Please draw the hand of a toy dinosaur: a chunky robot claw that hooks downward. One shape must serve both arms.

Everything is measured from the wrist's axis, in the hand's middle plane. The arm ends in a disc 12 mm across and 13 mm wide. It has a slot 4.4 mm wide in its middle, with a round pocket of 9.8 mm. The slot is open over 120 degrees, centred on straight ahead and 6 degrees up. Its ends should stop the claw at 30 degrees each way. Through the slot runs a 6.8 mm pin, which steps down to 4.6 mm for the last 2 mm. An O-ring of 4.5 x 1.5 mm sits on that step and should rub in the claw, squeezed to 1.25 mm. It is pushed in after the claw is on.

A child of three may push the finger sideways with 30 N, about 20 mm from the axis. Indoor use; 200,000 a year.

Left and right arms get the same claw if it is symmetrical about its middle plane, so that one ABS moulding does both. Its eye is 4.1 mm thick and 9.4 mm across, with a 7.1 mm bore: 0.3 mm of play on the pin, and the right squeeze for the ring. On its step the ring is about 7.6 mm across, so each mouth of the bore opens to that size over a 19-degree lead-in.

A tongue 60 degrees wide leaves the eye through the slot and meets its ends after 30 degrees. The slot's cheeks support it against a sideways push; it remains the thinnest neck, and should be tested at 30 N.

Outside the slot the hand widens to a crowned back plate of 12.2 mm, which lies over a finger 11.2 mm wide, with a knuckle through both. The finger narrows to a blunt tip of 7.4 mm. A hollow about 4.8 mm wide is cored up through the palm to avoid a thick lump that would sink.

CAD program (CadQuery, mm):

```python
"""Claw. The solid's origin lies on the wrist's axis, in the middle plane; -x is straight ahead, z is up.
The outlines and heights below are given in the whole toy's side view (x, z), where that axis lies at WRIST."""

import math
import cadquery as cq

DRAFT = math.tan(math.radians(1))  # the hollow
PIN_DRAFT = math.tan(math.radians(0.6))  # the recess round the arm's disc
PLAY = 0.3
WRIST = (-100.5, 137)
WRIST_RADIUS = 6
WRIST_PIN_D = 6.8
CLAW_TONGUE = 2.2
HAND_PLATE = ([(-116.7, 137.9), (-115.4, 136.6), (-110.5, 138.8, 8), (-104.3, 140.4), (-104.3, 143.5), (-112.1, 142.8, 11)],
              [(-115.7, 138.2), (-115, 137.6), (-110.6, 139.3, 8), (-104.5, 141.1), (-104.5, 142.7), (-111.6, 141.7, 11)])
FINGER = ([(-119.9, 123.8, 0.6), (-117.9, 123.8, 0.6), (-114.4, 131.4), (-112.2, 136), (-113.6, 140.4), (-121.2, 133, 12)],
          [(-119.3, 124, 0.5), (-118.1, 124, 0.5), (-114.7, 131.5), (-112.5, 136), (-113.7, 139), (-119.9, 132.6, 12)])
HAND_HALF, FINGER_HALF, FINGER_TIP_HALF, FINGER_WAIST = 6.1, 5.6, 3.7, 131.5  # from that height the finger narrows to its tip
PALM, PALM_HALF = [(-113.5, 134), (-109.2, 134.6, 3), (-106.9, 133.6), (-105, 136.4), (-105, 141.5), (-113.5, 139.6)], 4
CLAW_HOLLOW, CLAW_HOLLOW_HALF = [(-116.3, 115), (-108.4, 115), (-108.8, 140.2), (-111.8, 139.6), (-115.9, 135)], 2.4  # cored from the palm
KNUCKLE, KNUCKLE_D, KNUCKLE_HALF = (-113, 135.2), 6.2, 7
RING_LEAD_IN = (0.8, 19)


def polar(r, degrees):
    return r * math.cos(math.radians(degrees)), r * math.sin(math.radians(degrees))


def outline(corners, inset=0.0, y=0.0):
    """A closed wire through anticlockwise corners (x, z, radius), set in by inset."""
    points, bends = [cq.Vector(c[0], y, c[1]) for c in corners], []
    for k, corner in enumerate(corners):
        a, b = (points[k] - points[k - 1]).normalized(), (points[(k + 1) % len(points)] - points[k]).normalized()
        turn = math.atan2(a.x * b.z - a.z * b.x, a.dot(b))
        inward = cq.Vector(-a.z - b.z, 0, a.x + b.x).normalized()
        tip = points[k] + inward * (inset / math.cos(turn / 2))
        r = max(corner[2] - math.copysign(1, turn) * inset, 0.3) if len(corner) > 2 and corner[2] else 0
        run = r * abs(math.tan(turn / 2))
        bends.append((tip - a * run, tip + inward * math.copysign(r / math.cos(turn / 2) - r, turn), tip + b * run, r))
    edges = []
    for k, (start, middle, end, r) in enumerate(bends):
        edges.append(cq.Edge.makeLine(bends[k - 1][2], start))
        if r:
            edges.append(cq.Edge.makeThreePointArc(start, middle, end))
    return cq.Wire.assembleEdges(edges)


def slab(corners, *levels):
    """A ruled solid through an outline at levels (y, inset)."""
    return cq.Solid.makeLoft([outline(corners, inset, y) for y, inset in levels], True)


def turned(centre, profile):
    """A profile (radius, y) revolved about the y axis through centre."""
    return (
        cq.Workplane("XY")
        .polyline(profile)
        .close()
        .revolve(360, (0, 0), (0, 1))
        .rotate((0, 0, 0), (0, 1, 0), 37)
        .translate((centre[0], 0, centre[1]))
    )


def pin(centre, d, y0, y1):
    return turned(centre, [(0, y0), (d / 2, y0), (d / 2, y1), (0, y1)])


def post(centre, d, tip, root, draft):
    """A round post or hole of diameter d at its tip, drafted toward its root."""
    return turned(centre, [(0, tip), (d / 2, tip), (d / 2 + abs(root - tip) * draft, root), (0, root)])


def sector(inner, outer, start, end, y0, y1):
    """A piece of a ring about the y axis, between two angles."""
    middle = (start + end) / 2
    return (
        cq.Workplane("XZ", origin=(0, y0, 0))
        .moveTo(*polar(inner, start))
        .lineTo(*polar(outer, start))
        .threePointArc(polar(outer, middle), polar(outer, end))
        .lineTo(*polar(inner, end))
        .threePointArc(polar(inner, middle), polar(inner, start))
        .close()
        .extrude(y0 - y1)
    )


CLAW_WAY, CLAW_SPREAD = 174, 30  # the tongue's direction from the wrist, and its half angle


def from_wrist(point):
    return point[0] - WRIST[0], point[1] - WRIST[1], *point[2:]


def claw_hollow():
    ring = lambda side: cq.Wire.makePolygon(
        [cq.Vector(x, side * (CLAW_HOLLOW_HALF - z * DRAFT), z) for x, z in map(from_wrist, CLAW_HOLLOW)], close=True)
    return cq.Solid.makeLoft([ring(-1), ring(1)], True)


def crowned(outlines, half):
    """A plate of the claw, lofted from its outline in the middle to the one at its side."""
    blend = lambda f: [from_wrist([a + (b - a) * f for a, b in zip(*pair)]) for pair in zip(*outlines)]
    return cq.Solid.makeLoft([outline(blend(0.3 * t + 0.7 * t * t), 0, -half * t) for t in (0, 0.5, 1)])


def finger_taper():
    waist, tip = FINGER_WAIST - WRIST[1], FINGER[0][0][1] - WRIST[1]
    slope = (FINGER_HALF - FINGER_TIP_HALF) / (waist - tip)
    corners = [(-FINGER_HALF - slope, waist + 1), (slope - FINGER_TIP_HALF, tip - 1), (-10, tip - 1), (-10, waist + 1)]
    return cq.Workplane("YZ", origin=(-30, 0, 0)).polyline(corners).close().extrude(30)


face, eye, (lead, angle) = PLAY / 2 - CLAW_TONGUE, (WRIST_PIN_D + PLAY) / 2, RING_LEAD_IN
knuckle, mouth = KNUCKLE_D / 2, eye + (lead + 0.1) * math.tan(math.radians(angle))
claw = (
    cq.Workplane(obj=crowned(FINGER, FINGER_HALF))
    .cut(finger_taper())
    .union(crowned(HAND_PLATE, HAND_HALF))
    .union(slab([from_wrist(point) for point in PALM], (0, 0), (0.4 - PALM_HALF, 0.1), (-PALM_HALF, 0.5)))
    .union(turned(from_wrist(KNUCKLE), [(0, 0), (knuckle, 0), (knuckle - 0.12, 0.4 - KNUCKLE_HALF), (knuckle - 0.5, -KNUCKLE_HALF), (0, -KNUCKLE_HALF)]))
    .cut(post((0, 0), 2 * WRIST_RADIUS + 0.8, face, -10, PIN_DRAFT))
    .cut(sector(1, WRIST_RADIUS + 0.55, 90, CLAW_WAY - CLAW_SPREAD, -10, 1))
    .union(pin((0, 0), 2 * WRIST_RADIUS - 2.6, 0, face))
    .union(sector(4, WRIST_RADIUS + 1.2, CLAW_WAY - CLAW_SPREAD, CLAW_WAY + CLAW_SPREAD, face, 0))
    .cut(turned((0, 0), [(0, 1), (eye, 1), (eye, face + lead), (mouth, face - 0.1), (0, face - 0.1)]))
)
claw = claw.union(claw.mirror("XZ")).cut(cq.Workplane(obj=claw_hollow()))

result = claw
```
